Make a removable cover for the nose of a greenhouse robot, 50 a year, with no steel mould. It keeps dripping water off the steering gear and carries the controls.

Origin: rear face of the nose, centre line, top edge of the steel shell. Outside, the shell is 443 mm wide to x = 122, then slants at 60 degrees to a front face 240 mm wide at x = 181; the side corners have a 50 mm radius. A bead runs along its sides and slanted faces, at its highest 9 mm below the edge. In both rear corners the steel is cut down to 8 mm below the edge, for 24 mm along the side and across the back, to make room for a rounded cover. On each side an ear with two M5 threads (x = 36 and 80, height 2), faced with 3 mm of soft foam, stands up inside the cover. Gearbox and angle sensor reach a height of 30 in the middle.

On top go a switch panel (112 x 44 mm), a radio receiver (92 x 44 mm), each with two M4 screws 70 mm apart and a cable below, and a 22 mm key switch with a 34 mm barrel. Sun may warm the cover by 30 K.

A deep, closed shape in small numbers suits vacuum forming: 4 mm ABS sheet over one raised tool, then trimmed, drilled in a jig and painted. The cover has about twice the area of its outline; with a margin of 50 mm drawn along, the sheet stretches to 1.5 times its area, which leaves 2.7 mm on average for the drawn 2.5, more on top and less down the walls. The walls lean in by 3 degrees so that the part comes off, and the edges are well rounded so that the sheet doesn't thin out there.

The rim ends 7 mm below the shell's edge, 2 mm above the bead, and laps the shell outside. Only in the two rear corners does it end 1 mm above the cut-down steel; the few drops that get in there fall on the frame, clear of the steering gear. Over 443 mm, 30 K stretches ABS by about 1.2 mm, so the cover has 2.5 mm of play all round and 7 mm holes for its four M5 side screws.

The top lies 82 mm above the shell's edge and falls toward the front in a 200 mm radius, which sheds water. A channel 14 mm deep takes the radio receiver; even there some 35 mm remain above the sensor for cables. The switch panel sits on one shoulder. On the other a boss 15 mm high lifts the key switch out of running water. Top and channel are level over the rear 64 mm, though, and under a panel and a receiver screwed down dry, water would creep to their cable and screw holes. So each is bedded on neutral-cure silicone, in an unbroken bead round all three of its holes, which its two screws squeeze flat. Whoever changes a unit cuts the bead and lays a new one.

CAD program (build123d, mm):

```python
"""Lid. x points forward, y left, z up; the brief's origin lies at (366, 0, 456)."""

import math
from build123d import *

TUBE = 30
FRAME_IN = 189
FRAME_OUT = FRAME_IN + TUBE
CLEAR = {3: 3.4, 4: 4.5, 5: 5.5, 6: 6.6, 8: 9}  # clearance holes
RIVET_HEAD = (13, 1)
SKIN = 1.5
TUB_Y = 270
NOSE_IN = FRAME_OUT + RIVET_HEAD[1]  # the nose bears on the heads of two rivet nuts
NOSE_X = 547
NOSE_Y = NOSE_IN + SKIN
FACE_Y = 120
FACET = 60
NOSE_R = 50
CORNER_X = NOSE_X - (NOSE_Y - FACE_Y) / math.tan(math.radians(FACET))
BACK_X = 366
LID_Z, LID_TOP, LID_T, LID_PLAY, LID_DRAFT, LID_CORNER, LID_EDGE = 449, 538, 2.5, 2.5, 3, 22, 12
LID_FLAT_X, LID_R, CHANNEL_W, CHANNEL_DEEP, BOSS_D, BOSS_H = 430, 200, 170, 14, 52, 15
CHANNEL_Z, BOSS_Z = LID_TOP - CHANNEL_DEEP, LID_TOP + BOSS_H
LID_SCREW_X, LID_SCREW_Z, LID_HOLE = (402, 446), 458, 7
KEY_AT, PANEL_AT, RADIO_AT, LID_UNIT_PITCH = (408, 140), (406, -148), (406, -5), 70
X, Y, Z = Vector(1, 0, 0), Vector(0, 1, 0), Vector(0, 0, 1)
SIDES = (1, -1)  # left, right


def at(origin, z, x=None):
    return Plane(origin=origin, x_dir=x, z_dir=z).location


def creases(solid):
    """The edges above the lid's rim at which two faces meet at an angle."""
    def sharp(edge):
        normals = [f.normal_at(edge @ 0.5) for f in solid.faces() if any(edge.is_same(e) for e in f.edges())]
        return normals[0].dot(normals[-1]) < 0.99
    return [e for e in solid.edges() if e.bounding_box().min.Z > LID_Z + 1 and sharp(e)]


def lid_form(t):
    """The lid as a full solid, t outside its inner face."""
    top, radius = LID_TOP - LID_T + t, LID_R - LID_T + t
    with BuildSketch(Plane.YZ.offset(LID_FLAT_X)) as channel:
        with Locations((0, top - CHANNEL_DEEP)):
            Trapezoid(CHANNEL_W - 1.3 * t, 2 * CHANNEL_DEEP, 65, align=(Align.CENTER, Align.MAX), rotation=180)
        fillet(channel.vertices().group_by(Axis.Y)[0], 8 - t)
    with BuildPart() as form:
        with BuildSketch(Plane.XY.offset(LID_Z)):
            half = [(BACK_X, NOSE_Y), (CORNER_X, NOSE_Y), (NOSE_X, FACE_Y)]
            with BuildLine():
                FilletPolyline(*[(x, -y) for x, y in half], *half[::-1], radius=[LID_CORNER, NOSE_R, LID_CORNER, LID_CORNER, NOSE_R, LID_CORNER], close=True)
            make_face()
            offset(amount=LID_PLAY + t)
        extrude(amount=LID_TOP - LID_Z + 10, taper=LID_DRAFT)
        with BuildSketch(Plane.XZ):
            with Locations((LID_FLAT_X, LID_TOP - LID_R)):
                Circle(radius)
                Rectangle(100, radius, align=(Align.MAX, Align.MIN))
        extrude(amount=TUB_Y, both=True, mode=Mode.INTERSECT)
        fillet(creases(form.part), LID_EDGE + t)
        extrude(channel.sketch, amount=100, dir=-X, mode=Mode.SUBTRACT)
        revolve(channel.sketch, Axis((LID_FLAT_X, 0, LID_TOP - LID_R), Y), 60, mode=Mode.SUBTRACT)
        fillet(creases(form.part), 3 + t)
        with BuildSketch(Plane.XY.offset(top - t - 2)):
            with Locations(KEY_AT):
                Circle(BOSS_D / 2 - LID_T + t)
        extrude(amount=BOSS_H + 2 + t, taper=8)
        fillet(form.edges().group_by(Axis.Z)[-1], 3 + t)
        fillet(creases(form.part), 5 - t)
    return form.part


def lid_side(x, s):
    """Where a lid screw bears: the point and the way out."""
    lean = math.radians(LID_DRAFT)
    return Vector(x, s * (NOSE_Y + LID_PLAY + LID_T - (LID_SCREW_Z - LID_Z - 6) * math.tan(lean)), LID_SCREW_Z), s * Y


def lid_holes():
    """Point, way out and diameter of each hole in the lid."""
    holes = [(Vector(*KEY_AT, BOSS_Z), Z, 22.25), *[(*lid_side(x, s), LID_HOLE) for s in SIDES for x in LID_SCREW_X]]
    for (x, y), z in ((PANEL_AT, LID_TOP), (RADIO_AT, CHANNEL_Z)):  # both units are bedded on sealant, which is not drawn
        holes += [(Vector(x, y, z), Z, 8), *[(Vector(x, y + s * LID_UNIT_PITCH / 2, z), Z, CLEAR[4]) for s in SIDES]]
    return holes


with BuildPart() as lid:
    add(lid_form(LID_T))
    add(lid_form(0), mode=Mode.SUBTRACT)
    for point, out, d in lid_holes():
        with Locations(at(point, out)):
            Hole(d / 2, 2 * LID_T)

result = lid.part
```
